- Axle for a stack of five swinging tools between two handle plates. Two per product, 400,000 a year.
- Datum: outer face of the far plate, where the sleeve is put in. The near plate's outer face is 40 mm away, but the stack may come out 0.8 mm thin.
- Plates (3 mm thick here), tools and washers all have 7 mm bores; the tools turn on the sleeve.
- An ISO 7380 M5 x 10 screw enters from the near side and must squeeze the stack with about 260 N. Its thread runs out over the last 1.6 mm under the head.
- Room for a head on the far plate: 12 mm across, 3 mm high. It is held with a 3 mm hex key.
- Bending between the plates: up to 7 N m.
- Wet, gritty, salty.

The screw must never seat on the sleeve, or the tools go loose. The sleeve is therefore 38.8 mm long and ends 1.2 mm short of the screw's head; a thin stack still leaves 0.4 mm. Its mouth is opened to 5.2 mm for another 1.2 mm, so the thread starts 2.4 mm from the head and clears the run-out. That leaves 7.6 mm of screw in the thread. The tap drill goes 13 mm deep, 2 mm past the end of the thread.

The outside is a smooth 6.8 mm, 0.2 mm under the bores. Even if the full 7 N m fell on the 5.2 mm mouth, the stress would be 7,000 / 20.3 = 345 MPa, low for hardened boron steel 23MnB4.

Cold heading forms the 9.5 mm domed head and its 3 mm hex socket from wire. The bore is then drilled, counterbored and tapped, and the piece is hardened and nickel plated.

The part in CadQuery (millimetres):

```python
"""Pivot sleeve."""

from math import cos, radians
import cadquery as cq

GAP = 34
END_T = 3
SCREW_D = 5
SCREW_PITCH = 0.8
HEAD_D, HEAD_H, HEAD_RIM, HEAD_TOP, DOME_R, SOCKET_AF, SOCKET_L = 9.5, 2.75, 0.4, 3.8, 5, 3, 2.1
SLEEVE_D, SLEEVE_L = 6.8, GAP + 2 * END_T - 1.2  # ends short of the screw's head, also on a thin stack
SLEEVE_TAP, SLEEVE_DRILL = 11, 13
RELIEF_D, RELIEF_L = 5.2, 1.2  # the sleeve's mouth clears the run-out of the screw's thread
END_BREAK = 0.3


def corners(af):
    return af / cos(radians(30))


def button_head(d, length):
    socket = (
        cq.Workplane("XY", origin=(0, 0, HEAD_H))
        .polygon(6, corners(SOCKET_AF))
        .extrude(-SOCKET_L)
    )
    return (
        cq.Workplane("XZ")
        .moveTo(0, -length)
        .lineTo(d / 2 - END_BREAK, -length)
        .lineTo(d / 2, END_BREAK - length)
        .lineTo(d / 2, 0)
        .lineTo(HEAD_D / 2, 0)
        .lineTo(HEAD_D / 2, HEAD_RIM)
        .radiusArc((HEAD_TOP / 2, HEAD_H), -DOME_R)
        .lineTo(0, HEAD_H)
        .close()
        .revolve(360, (0, 0), (0, 1))
        .cut(socket)
    )


sleeve = (
    button_head(SLEEVE_D, SLEEVE_L)
    .faces("<Z")
    .workplane()
    .cboreHole(SCREW_D - SCREW_PITCH, SCREW_D, SLEEVE_TAP, SLEEVE_DRILL)
    .faces("<Z")
    .workplane()
    .hole(RELIEF_D, RELIEF_L)
)

result = sleeve
```
